This beam joins one rail's runner blocks to the deck of a robot carriage and holds the track drive. One per robot, 200 a year.

Datum: the rail's axis, mid-carriage, on top of the blocks.
- Two blocks, 138 × 70 mm, centred at ±174 mm along; M8 threads 12 mm deep at ±36 mm along and ±25 mm across each
- Two rail wipers, 36 mm long, at ±278 mm; M8 at ±25 mm across
- Deck seat 130 mm up; M12 screws at ±70 and ±225 mm along, 5 mm inboard
- Drive face 60 mm outboard; M12 screws 74 mm up, at ±120 and ±195 mm
- A fixed cover rail begins 45 mm inboard

The drive pulls with up to 9 kN along the track, 101 mm below datum. A hard stop adds 30 kN downward. This side sets the carriage's line of travel.

Both blocks must stand in one line, because this side guides the carriage. A lip, 13 mm wide and 4 mm deep, is milled along the underside, 35 mm outboard of the rail's axis. The blocks are pushed against it before their screws are tightened, so alignment doesn't depend on hole play.

The beam is a solid S235 bar, 600 × 99 × 130 mm above the lip. It covers blocks and wipers and stays 6 mm clear of the cover rail. Sawn bar and milling need no special tooling.

The M8 heads are sunk 60 mm from the top. That leaves a 70 mm grip, so a standard 80 mm screw reaches 10 mm into each block.

The drive's pull acts 175 mm below its screws: 9 kN × 0.175 m = 1,575 Nm. Over four M12 this puts about 2.9 kN of vertical load on each outer screw and 2.3 kN along the track. The threads are 24 mm deep, two diameters.

The top is ground level with the beam on the other rail, so the deck isn't strained.

CAD program (OpenSCAD, mm):

```openscad
// Drive beam.

$fn = 96;
eps = 0.01;

PITCH = 1.75;      // M12
CLEAR = 9;         // M8
COUNTERBORE = 15;  // M8

FOOT_SHEET = 15;
BED_TUBE = [150, 200, 8];
BED_UNDER = FOOT_SHEET + 5;
BED_TOP = BED_UNDER + BED_TUBE[1];
RAIL_Y = 285;
RAIL_STRIP = [50, 12];
BLOCK_SIZE = [138, 70, 55];
RAIL_SEAT = BED_TOP + RAIL_STRIP[1];
RACK_MODULE = 3;
RACK_SIDE = 29;
RACK_UNDER = 160;
PINION_TEETH = 30;
CARRIAGE_LENGTH = 600;
BLOCK_SCREWS = [[-36, 36], [-25, 25]];
CARRIAGE_BEAM = [-40, 50, 130];  // the beam on the other rail: its sides from the rail's middle, and the height of both beams
DRIVE_BEAM = [-39, 60];          // this beam's sides
DATUM_LIP = [48, 4];             // the outer side and depth of the lip that its runner blocks lie against
CARRIAGE_UNDER = RAIL_SEAT + BLOCK_SIZE[2];
BLOCKS_AT = [-174, 174];
RAIL_WIPERS_AT = [-278, 278];
DECK_SCREWS = [-225, -70, 70, 225];
DECK_SCREW_Y = 280;
DRIVE_BOLTS = [[-195, -120, 120, 195], 130];
PINION_UP = RACK_UNDER + RACK_SIDE - RACK_MODULE + RACK_MODULE * PINION_TEETH / 2;
SCREW_SEAT = 70;

// A blind tapped hole, down from its mouth on z = 0.
module tapped(d, depth, pitch) {
    translate([0, 0, -depth])
        cylinder(d = d, h = depth + eps);
    translate([0, 0, -depth - 2 * pitch])
        cylinder(d = d - pitch, h = 2 * pitch + eps);
}

// A hole for a screw whose head bears at z = 0, sunk below the top.
module clearance(d, grip, seat_d, sunk) {
    translate([0, 0, -grip - eps])
        cylinder(d = d, h = grip + 2 * eps);
    cylinder(d = seat_d, h = sunk + eps);
}

module beam_screw() {
    clearance(CLEAR, SCREW_SEAT, COUNTERBORE, CARRIAGE_BEAM[2] - SCREW_SEAT);
}

module beam_holes() {
    for (y = BLOCK_SCREWS[1]) {
        for (at = BLOCKS_AT, x = BLOCK_SCREWS[0])
            translate([at + x, y, SCREW_SEAT])
                beam_screw();
        for (x = RAIL_WIPERS_AT)
            translate([x, y, SCREW_SEAT])
                beam_screw();
    }
    for (x = DECK_SCREWS)
        translate([x, DECK_SCREW_Y - RAIL_Y, CARRIAGE_BEAM[2]])
            tapped(12, 24, PITCH);
}

module drive_threads() {
    for (x = DRIVE_BOLTS[0])
        translate([x, DRIVE_BEAM[1], PINION_UP + DRIVE_BOLTS[1] - CARRIAGE_UNDER])
            rotate([-90, 0, 0])
                tapped(12, 24, PITCH);
}

difference() {
    union() {
        translate([-CARRIAGE_LENGTH / 2, DRIVE_BEAM[0], 0])
            cube([CARRIAGE_LENGTH, DRIVE_BEAM[1] - DRIVE_BEAM[0], CARRIAGE_BEAM[2]]);
        translate([-CARRIAGE_LENGTH / 2, BLOCK_SIZE[1] / 2, -DATUM_LIP[1]])
            cube([CARRIAGE_LENGTH, DATUM_LIP[0] - BLOCK_SIZE[1] / 2, DATUM_LIP[1] + 1]);
    }
    beam_holes();
    drive_threads();
}
```
